Design a folding pull for a rack module; two are fitted to each, 8,000 a year. It swings through 90 degrees on two fixed posts, 97 mm apart, with its pivot axis 15 mm ahead of the module's face. Each post ends in a ball-ended stud, 5.8 mm in diameter and centred on the axis, crossed by a 2.5 mm grooved pin whose crests measure 2.65 mm. The pull must stop against the studs at both ends of its swing. It also houses, at each post, a 3 mm detent ball centred 3.7 mm from the axis and, behind it, a spring 2.8 mm in diameter and 10.5 mm long. Folded, nothing may stand more than 25 mm off the face. Raised, it needs 30 mm of finger room behind the grip and must bear 150 N straight out.

A single U of 9.5 mm aluminium bar, 6063-T6, gives grip and legs in one piece. It is bent soft, then aged and milled. With 150 N in the middle of the 97 mm span, bending is at most 3,640 N mm on 84 mm³, or 43 MPa.

The reach is 32 mm from axis to grip. The spring hole runs 15.7 mm down each leg and should end in straight bar, and the bend needs 14 mm of radius, about 1.5 bar diameters, so as not to crack. Together they take 29.7 mm. Raised, that leaves 42 mm for fingers. Folded, the bar stands 19.75 mm off the face.

Each leg has a pocket 6 mm wide, shaped by a ball mill and open at the leg's end and underside. It lets the leg swing round the stud, and its closed walls meet the stud as stops, so no separate stop is needed. The pin's eye is 2.7 mm, to pass the crests.

The model, in OpenSCAD:

```openscad
// Handle. Origin on the pivot axis; the legs hang along -y, their pockets open toward -z.

$fn = 96;

BAR = 9.5;
HANDLE_W = 97;
HANDLE_REACH = 32;
HANDLE_TAIL = 6;
HANDLE_R = 14;  // a tighter bend would crack the bar
STUD_D = 5.8;
POCKET_D = 6;
PIN_EYE = 2.7;
BALL_D = 3;
SPRING_BORE = 3.1;
DIMPLE_D = 2.6;
SPRING_L = 10.5;
BALL_AT = (STUD_D - DIMPLE_D + BALL_D * sqrt(2)) / 2;  // from the pivot
SPRING_AT = BALL_AT + BALL_D / 2;

half = HANDLE_W / 2;
eps = 0.01;

module leg() {
    translate([half, HANDLE_TAIL, 0])
        rotate([90, 0, 0])
            cylinder(h = HANDLE_TAIL + HANDLE_REACH - HANDLE_R + eps, d = BAR);
    translate([half - HANDLE_R, HANDLE_R - HANDLE_REACH, 0])
        rotate([0, 0, -90])
            rotate_extrude(angle = 90)
                translate([HANDLE_R, 0])
                    circle(d = BAR);
}

module bent_bar() {
    translate([0, -HANDLE_REACH, 0])
        rotate([0, 90, 0])
            cylinder(h = HANDLE_W - 2 * HANDLE_R + 2 * eps, d = BAR, center = true);
    for (side = [0, 1])
        mirror([side, 0, 0])
            leg();
}

// round at the pivot, open toward +y and -z
module pocket() {
    hull()
        for (y = [0, BAR], z = [-BAR, 0])
            translate([0, y, z])
                sphere(d = POCKET_D);
}

difference() {
    bent_bar();

    for (x = [-half, half])  // pocket and spring hole
        translate([x, 0, 0]) {
            pocket();
            rotate([90, 0, 0])
                cylinder(h = SPRING_AT + SPRING_L, d = SPRING_BORE);
        }

    rotate([0, 90, 0])
        cylinder(h = 2 * (half + BAR), d = PIN_EYE, center = true);
}
```
